Through an opening in the side of a robot's elbow, fitters put on and inspect a drive belt. It needs a lid. Datum: the middle of the opening.
- Opening: 76 × 68 mm.
- Round it lies a milled flat pad, 104 × 96 mm with 9 mm corner radii, which stands 4 mm proud of the wall.
- Threads in the pad: six M4, at ±45 mm along and ±41 mm up, and at ±41 mm up on the middle line.
- A 1 mm flat rubber gasket goes between; it needs an even squeeze.
- Paint mist and splashed water outside. Nothing loads the lid except the odd knock.
- Make 200 a year, cheaply.

The pad is flat and stands proud of the wall, so the lid can be a flat plate with no rim or bend. I laser cut it from 3 mm S235 and paint it. That is cheaper than a small casting, which would need its face milled.

The outline follows the pad, 104 × 96 mm with 9 mm corners, so the gasket is covered over its whole width and only its thin outer edge, under 1 mm high, meets the spray. Six holes of 4.5 mm suit the M4 threads and leave a little play for lining up. The middle pair halves the span on the long sides to 45 mm. On the short sides the plate spans 82 mm between screws, and there its 3 mm have to keep the rubber pressed.

The model, in CadQuery:

```python
"""Belt cover. x runs along and y up; the middle of the opening is at x = -160, y = 106, and z = 0 is the face on the gasket."""

import cadquery as cq

CLEAR = {3: 3.4, 4: 4.5, 5: 5.5, 6: 6.6, 8: 9, 10: 11, 12: 13.5, 16: 18}


def corners_of(u, v, centre=(0, 0)):
    return [(centre[0] + a * u, centre[1] + b * v) for a, b in ((1, 1), (-1, 1), (-1, -1), (1, -1))]


BELT_COVER_SPOTS = corners_of(45, 41, (-160, 106)) + [(-160, 65), (-160, 147)]

thickness = 3

result = (
    cq.Workplane("XY")
    .center(-160, 106)
    .rect(104, 96)
    .extrude(thickness)
    .edges("|Z")
    .fillet(9)
    .cut(cq.Workplane("XY").pushPoints(BELT_COVER_SPOTS).circle(CLEAR[4] / 2).extrude(thickness))
)
```
